This bracket closes the rear of a servo motor's frame and carries the rear bearing, with a brake ahead of it and an encoder behind. With z = 0 on the frame's end and plus toward the brake, it centres in a 31.6 mm bore and is held by M2 screws at x ±8.5, y ±15.2. The bearing's outer ring, 15 by 5 mm, floats from z = -1.2 to 3.8 on a wave washer of 20 N in a 0.8 mm gap, and carries 18 N sideways. The brake sits at z = 5.5, with a 14.97 mm pilot 1 mm long and three M2 screws from behind at radius 13.7, at 90, 210 and 330°; it passes on 0.43 N m. The encoder base sits at z = -3.5, with a 10.95 mm spigot 1.5 mm long and M2 screws at radius 13.25, at 30, 150 and 270°. Cap stops land at z = 0.3, x ±13.6 to ±15.4. We build 10,000 a year.

Bearing, brake and encoder must share one axis, so everything that centres them is turned in a single chucking. The blank is die-cast A380, because its lugs and feet would waste much bar.

A 31.57 mm plug fits the frame with 0.03 mm of play. Its front face carries the brake, and the 15 mm bearing seat runs out through that face, so it also takes the brake's pilot. The seat's floor lies at z = -2, which leaves the washer its 0.8 mm. An 11 mm bore through the floor centres the encoder.

Behind the plug the metal is cut back to z = 0.3, where the cap's stops land and the brake's screw heads sit. Only a 20 mm hub, four lugs and three feet continue to z = -3.5. The lugs reach out over the frame's end to its screws; the feet carry the encoder's threads. They have 1.5° of draft.

CAD program (CadQuery, mm):

```python
"""Rear bracket."""

import math
import cadquery as cq

BODY_D = 38
FRAME_Z = 28.5
PLAY, LEAD_IN = 0.03, 0.3
CAST_STOCK = 0.5
CLEAR = {2: 2.2, 2.5: 2.7, 3: 3.4}
BRAKE_BORE = 31.6
REAR_X, REAR_Y = 8.5, 15.2
REARS = [(sx * REAR_X, sy * REAR_Y) for sy in (-1, 1) for sx in (-1, 1)]
REAR_BEARING = (6, 15, 5, 8.9, 9.35)  # 696
REAR_BEARING_Z = 27.3
PLUG_T, PLUG_BACK, LUG_T, LUG_W, LUG_ROOT = 5.5, 0.3, 3.5, 4, 14
REAR_HUB_D, FLOOR_BORE = 20, 11
WAVE_GAP = 0.8
SCREW_R, BRAKE_R, FOOT_W = 13.25, 13.7, 4.4
BRAKE_ANGLES, FOOT_ANGLES = (90, 210, 330), (30, 150, 270)


def polar(r, degrees):
    return r * math.cos(math.radians(degrees)), r * math.sin(math.radians(degrees))


def turned(points):
    """A round piece about Z from its closed half section on XZ."""
    return cq.Workplane("XZ").polyline(points).close().revolve(360, (0, 0), (0, 1))


def rear_casting():
    """The rear bracket as it leaves the die; z = 0 is the frame's rear end."""
    s, floor = CAST_STOCK, REAR_BEARING_Z - WAVE_GAP - FRAME_Z
    top, bottom = PLUG_T + s, -LUG_T - s
    body = turned([
        (0, bottom),
        (REAR_HUB_D / 2 - 0.15, bottom),
        (REAR_HUB_D / 2, PLUG_BACK - 0.5),
        (REAR_HUB_D / 2 + 0.5, PLUG_BACK),
        (BRAKE_BORE / 2 + s + 0.15, PLUG_BACK),
        (BRAKE_BORE / 2 + s + 0.15, s),
        (BRAKE_BORE / 2 + s, top),
        (0, top),
    ])
    lugs = cq.Workplane("XY", origin=(0, 0, s))
    for x, y in REARS:
        reach, angle = math.hypot(x, y), math.degrees(math.atan2(y, x))
        lugs = lugs.moveTo(*polar((LUG_ROOT + reach) / 2, angle)).slot2D(reach - LUG_ROOT + LUG_W, LUG_W, angle)
    for angle in FOOT_ANGLES:
        lugs = lugs.moveTo(*polar(SCREW_R - 2, angle)).slot2D(4 + FOOT_W + 0.3, FOOT_W + 0.3, angle)
    lugs = lugs.extrude(bottom - s, taper=1.5)
    bore = turned([
        (0, bottom),
        (FLOOR_BORE / 2 - s, bottom),
        (FLOOR_BORE / 2 - s, floor + s),
        (REAR_BEARING[1] / 2 - s - 0.25, floor + s),
        (REAR_BEARING[1] / 2 - s + 0.1, top),
        (0, top),
    ])
    return body.union(lugs).cut(bore)


top, floor, c = PLUG_T, REAR_BEARING_Z - WAVE_GAP - FRAME_Z, LEAD_IN
plug, bore = (BRAKE_BORE - PLAY) / 2, REAR_BEARING[1] / 2
bracket = (
    rear_casting()
    .cut(turned([
        (0, top),
        (plug - c, top),
        (plug, top - c),
        (plug, 0),
        (BODY_D, 0),
        (BODY_D, top + 2),
        (0, top + 2),
    ]))
    .cut(turned([
        (0, -LUG_T - 2),
        (BODY_D, -LUG_T - 2),
        (BODY_D, -LUG_T),
        (FLOOR_BORE / 2 + c, -LUG_T),
        (FLOOR_BORE / 2, c - LUG_T),
        (FLOOR_BORE / 2, floor),
        (bore, floor),
        (bore, top - c),
        (bore + c, top),
        (0, top),
    ]))
)
holes = (
    cq.Workplane("XY")
    .pushPoints(REARS + [polar(BRAKE_R, a) for a in BRAKE_ANGLES])
    .circle(CLEAR[2] / 2)
    .extrude(top, both=True)
)
screws = (
    cq.Workplane("XY")
    .pushPoints([polar(SCREW_R, a) for a in FOOT_ANGLES])
    .circle(2 / 2)
    .extrude(top, both=True)
)

result = bracket.cut(holes).cut(screws)
```
